This is the rear half of a toy robot's head, about 56 mm wide and 42 high at the seam. From the head's middle on the seam, the front half has 2.8 mm pegs at 18 to each side and 14.5 down, and screw bosses at 13 to each side and 13 up, whose faces lie 4 mm in front of the seam, for thread-forming screws 2.2 × 6.5 with 4.2 heads. Ear discs with flanges 17.8 across and 1.1 thick, inner faces 27 mm out and centres 0.5 up, are trapped between the halves; their 15.4 bosses show outside. The torso's top is 30 mm down and 1.5 thick, with an opening 12.8 wide and 10.2 deep, centred on the seam and closed round the neck last. Two thin wires pass there. A collar 8.2 high fills the gap between torso and head; it is slipped over the neck from below, and its opening is 18.4 wide and 10.2 deep. A child may lift the 0.8 kg robot by the head. 50,000 a year, no side cores.

Lifting by the head settles the neck. Each half carries half of a stem 12 mm wide, with ears that reach 3 mm to each side under the torso's wall. As the opening closes round the stem last, no screw is needed there. If this half took all 8 N, an ear 4 × 1.5 mm, loaded at its tip with 4 N, would see 12 / 1.5 = 8 MPa, which ABS bears well.

The shell is moulded in ABS with a wall of 1.5 mm and bulges 22 mm behind the seam. Its two screw wells run from the back past the seam to the front's bosses, so a short screw reaches them. Two sockets of 3 mm take the pegs.

At each ear a half-round opening of 7.8 radius and a rib behind it hold the disc's flange. A half hole of 4 mm in the stem's end passes the wires. All openings lie on the seam, so they draw with the core.

CAD program (FreeCAD, mm):

```python
"""Head back: origin in the head's middle on the seam, y up, z forward. It is modelled with its back toward +z and mirrored at the end."""

import math
import FreeCAD as App
import Part
from FreeCAD import Vector

WALL = 1.5
RIB = 1.2
DRAFT = math.tan(math.radians(1.5))
FINE_DRAFT = math.tan(math.radians(0.8))  # ribs, bosses and bores
PLAY = 0.1  # a side, between pieces that lie in each other; also what a mould holds
LEAD_IN, SEAT_L = 0.4, 2.8  # a seat is short, as it has no draft
PEG_D = 3
SOCKET_D = 5.2
CLEAR_D = 2.4
HEAD_ROOM = 5
TORSO_Z = 180
NECK_Y = 47.5
HEAD_Z = 257.5
HEAD = [(10, -21.7), (22, -20.5), (27.5, -11), (28, 4), (23, 17.5), (10, 20.8)]
HEAD_DEPTH, HEAD_FULL = 22, 2.7
CREST_W, CREST_Y, CREST_H = 22, 15.5, 1
EAR = [(26, 14), (29.8, 11.5), (30, 6)]  # x, radius
EAR_Y, EAR_R, EAR_FLANGE_X = 0.5, 7.7, 27
STEM_W, STEM_T, STEM_EAR = 12, 10, 3
HEAD_SCREW, HEAD_PEG, HEAD_SEAT = (13, 13), (18, -14.5), 4


def both(half, axis=0):
    """The whole outline from its half: mirrored in x, or in y if axis is 1."""
    return [*half, *[tuple(-v if k == axis else v for k, v in enumerate(p)) for p in reversed(half)]]


def corners(outline):
    """Each corner with the one before and the one after it."""
    points = [Vector(x, y, 0) for x, y in outline]
    return list(zip(points[-1:] + points[:-1], points, points[1:] + points[:1]))


def inset(outline, distance):
    """The outline moved inward by a distance."""
    turn = math.copysign(1, sum(b.cross(c).z for _, b, c in corners(outline)))
    moved = []
    for a, b, c in corners(outline):
        u, v = (b - a).normalize(), (c - b).normalize()
        p = b + Vector(-u.y - v.y, u.x + v.x, 0) * (turn * distance / (1 + u.dot(v)))
        moved.append((p.x, p.y))
    return moved


def spans(outline, z):
    """The smooth outline at a height, as the three poles of each of its parabolas."""
    up = Vector(0, 0, z)
    return [((a + b) * 0.5 + up, b + up, (b + c) * 0.5 + up) for a, b, c in corners(outline)]


def loop(outline, z=0):
    """The smooth outline as a closed wire at a height."""
    edges = []
    for poles in spans(outline, z):
        curve = Part.BezierCurve()
        curve.setPoles(list(poles))
        edges.append(curve.toShape())
    return Part.Wire(edges)


def oblong(width, height, radius, x, y, z):
    """A rectangle about (x, y) at a height; its corners are round if it has a radius."""
    if not radius:
        signs = ((1, -1), (1, 1), (-1, 1), (-1, -1), (1, -1))
        return Part.makePolygon([Vector(x + i * width / 2, y + j * height / 2, z) for i, j in signs])
    arcs = []
    for i, j, start in ((1, -1, -90), (1, 1, 0), (-1, 1, 90), (-1, -1, 180)):
        centre = Vector(x + i * (width / 2 - radius), y + j * (height / 2 - radius), z)
        angles = [math.radians(start + turn) for turn in (0, 45, 90)]
        arcs.append([centre + Vector(math.cos(a), math.sin(a), 0) * radius for a in angles])
    edges = []
    for arc, following in zip(arcs, arcs[1:] + arcs[:1]):
        edges += [Part.Arc(*arc).toShape(), Part.makeLine(arc[2], following[0])]
    return Part.Wire(edges)


def prism(width, height, x, y, z0, z1, draft=DRAFT, radius=0):
    """An oblong raised from z0 to z1; it narrows by the draft on the way."""
    d = draft * (z1 - z0)
    bottom = oblong(width, height, radius, x, y, z0)
    top = oblong(width - 2 * d, height - 2 * d, radius and radius - d, x, y, z1)
    return Part.makeLoft([bottom, top], True, True)


def socket(x, y, z=0):
    """A boss that is cored down to the wall, with its mouth at z."""
    r, mouth, taper = PEG_D / 2, LEAD_IN * 0.75, 30 * FINE_DRAFT
    profile = [
        (r + mouth, z),
        (SOCKET_D / 2, z),
        (SOCKET_D / 2 + 30 * DRAFT, z + 30),
        (r + SEAT_L * FINE_DRAFT - taper, z + 30),
        (r, z + SEAT_L),
        (r, z + mouth),
    ]
    points = [Vector(x + radius, y, height) for radius, height in profile]
    face = Part.Face(Part.makePolygon(points + points[:1]))
    return face.revolve(Vector(x, y, 0), Vector(0, 0, 1), 360)


def sides(*points):
    """Each point and its mirror image across x = 0."""
    return [(side * x, *rest) for x, *rest in points for side in (1, -1)]


def spindle(profile, wall=0, y=0):
    """The half above z = 0 of a body about a level axis, through (x, radius) from end to end, less a wall."""
    upper = inset(both(profile, 1), wall)[:len(profile)]
    points = [Vector(upper[0][0], y, 0), *[Vector(x, y + r, 0) for x, r in upper], Vector(upper[-1][0], y, 0)]
    face = Part.Face(Part.makePolygon(points + points[:1]))
    return face.revolve(Vector(0, y, 0), Vector(1, 0, 0), 180)


def patches(*rings):
    """The smooth faces that three rings (outline, height, weight) span."""
    faces = []
    for row in zip(*[spans(outline, z) for outline, z, _ in rings]):
        surface = Part.BezierSurface()
        surface.increase(2, 2)
        for i, (poles, ring) in enumerate(zip(row, rings), 1):
            for j, pole in enumerate(poles, 1):
                surface.setPole(i, j, pole, ring[2])
        faces.append(surface.toShape())
    return faces


def mound(base, top, height, full, wall=0):
    """A smooth half body that rises from the base outline, with draft, and turns over to the top one. full: 2 is an ellipse, 5 nearly square.
    top: the share of the base that stays flat."""
    top = [(x * top, y * top) for x, y in base]
    base, height, middle = inset(base, wall), height - wall, 2 ** (-1 / full)
    shoulder = inset(base, DRAFT * height)
    flank = patches((base, 0, 1), (shoulder, height, (middle - 0.5) / (1 - middle)), (top, height, 1))
    shell = Part.makeCompound([Part.Face(loop(base)), *flank, Part.Face(loop(top, height))])
    shell.sewShape()
    return Part.makeSolid(shell)


def hollowed(outer, room, standing):
    """A half shell above z = 0, with the bosses, ribs and wells that stand in its room; they may reach past the seam."""
    past = Part.makeBox(100, 100, 10, Vector(-50, -50, -10))
    reaching = [s.common(past) for s in standing if s.BoundBox.ZMin < -0.01]
    return outer.cut(room.cut(standing)).fuse(reaching).removeSplitter()


def screw_well(x, y, seat, wall=0, draft=FINE_DRAFT):
    """The counterbore from outside down to a screw's head, or the tube round it."""
    r, height = HEAD_ROOM / 2 + wall * 0.8, 60 - (seat - wall)
    return Part.makeCone(r, r + draft * height, height, Vector(x, y, seat - wall))


def screw_hole(x, y, seat):
    return Part.makeCylinder(CLEAR_D / 2, WALL, Vector(x, y, seat - WALL))


def skull(wall):
    return mound(both(HEAD), 0.12, HEAD_DEPTH, HEAD_FULL, wall)


STEM_Y = TORSO_Z + NECK_Y - HEAD_Z - WALL - 3 * PLAY  # top of the ears that hook under the torso's wall


def head_skin(wall):
    stem = prism(STEM_W - 2 * wall, -STEM_Y - 12 - 2 * wall, 0, (STEM_Y - 18) / 2, 0, STEM_T / 2 - wall)
    ear = spindle([(18, EAR[0][1] + 0.5), *EAR], wall, EAR_Y)
    return skull(wall).fuse([ear, ear.mirror(Vector(0, 0, 0), Vector(1, 0, 0)), stem])


def head_outside():
    """The skin with the crest on the crown and the ears of the stem."""
    crest = skull(-CREST_H).common(prism(CREST_W, 20, 0, CREST_Y + 10, 0, 30, 2 * DRAFT, 2))
    stem_ears = prism(STEM_W + 2 * STEM_EAR, WALL, 0, STEM_Y - WALL / 2, 0, STEM_T / 2 - 1, FINE_DRAFT)
    return head_skin(0).fuse([crest, stem_ears])


def ear_ribs():
    return [prism(RIB, 8, x, y, EAR_R - 2.5, 16, -FINE_DRAFT) for x, y in sides((EAR_FLANGE_X - PLAY - RIB / 2, EAR_Y))]


def head_notches():
    ears = [Part.makeCylinder(EAR_R + PLAY, 7.5, Vector(x, y, 0), Vector(x, 0, 0)) for x, y in sides((EAR_FLANGE_X + 0.5, EAR_Y))]
    return [*ears, Part.makeCylinder(2, 5, Vector(0, STEM_Y, 0), Vector(0, -1, 0))]


def head_back_wells(wall=0):
    return [screw_well(x, y, WALL - HEAD_SEAT, wall, DRAFT) for x, y in sides(HEAD_SCREW)]


back = hollowed(head_outside(), head_skin(WALL), [*head_back_wells(WALL), *ear_ribs(), *[socket(x, y) for x, y in sides(HEAD_PEG)]])
back = back.cut([*head_back_wells(), *[screw_hole(x, y, WALL - HEAD_SEAT) for x, y in sides(HEAD_SCREW)], *head_notches()])

result = back.mirror(Vector(0, 0, 0), Vector(0, 0, 1))
Part.show(result)
```
